Two opposed pistons in one bore work the fingers of a small gripper. Distances below are from the middle of the bore.

The bore is 12 mm, anodised aluminium, greased. A ring stands in its middle with its face at 0.5 mm. The full diameter ends at 8.7 mm, and beyond that a seal would lose its grip. Air at 6 bar, 8 at most, acts on the inner side: up to 90 N.

On the outer side the piston pushes a steel cam on the finger's tail, 5 mm in radius and 5.4 mm wide. With the jaws open the cam stands at 7.5 mm; the stroke is 3.9 mm. Contact wanders from 1.5 to 0.3 mm off the piston's axis. The seal is a bought nitrile lip seal, 12 x 8 x 2 mm, with its heel toward the cam. We want a million strokes between seal changes. 3,000 pistons a year.

The piston slides in anodised aluminium and is pushed slightly off its axis, so it wants a material that runs well against the wall. Acetal does, and it turns quickly from bar.

It is 6.9 mm long. With the jaws open it stands between ring and cam with 0.1 mm to spare. The diameter is 11.9 mm, so the seal does the sealing and the plastic only guides.

The groove is 2.2 mm wide with an 8 mm floor, and starts 1 mm from the inner end. That keeps the seal far back: after the full stroke its heel is at 7.7 mm, 1 mm inside the full bore.

The crown is flat over 7.6 mm. The cam's corners come at most 3.1 mm off the axis, so it always bears across its whole width. Line contact at 90 N still gives nearly 60 MPa, close to what acetal bears. Wear there is the point to test.

The model, in FreeCAD:

```python
"""Piston: z = 0 is its inner end and +z points to the cam. With the jaws open and the piston against the cam, z = 0 lies 0.6 mm from the middle of the bore."""

import FreeCAD as App
import Part
from FreeCAD import Vector

EDGE = 0.3  # broken edges and lead-ins
BORE_D = 12
PISTON_D = BORE_D - 0.1
PISTON_L = 6.9
GROOVE_Z, GROOVE_W, GROOVE_D = 1, 2.2, 8
SKIRT_Z, CROWN_D = 6.2, 7.6  # the crown is flat where the finger's cam bears

r = PISTON_D / 2
points = [(0, PISTON_L), (0, 0), (r - EDGE, 0), (r, EDGE), (r, GROOVE_Z), (GROOVE_D / 2, GROOVE_Z),
          (GROOVE_D / 2, GROOVE_Z + GROOVE_W), (r, GROOVE_Z + GROOVE_W), (r, SKIRT_Z - EDGE), (r - EDGE, SKIRT_Z), (CROWN_D / 2, PISTON_L)]
profile = Part.Face(Part.makePolygon([Vector(x, 0, z) for x, z in points + points[:1]]))
piston = profile.revolve(Vector(0, 0, 0), Vector(0, 0, 1), 360)

result = piston
Part.show(result)
```
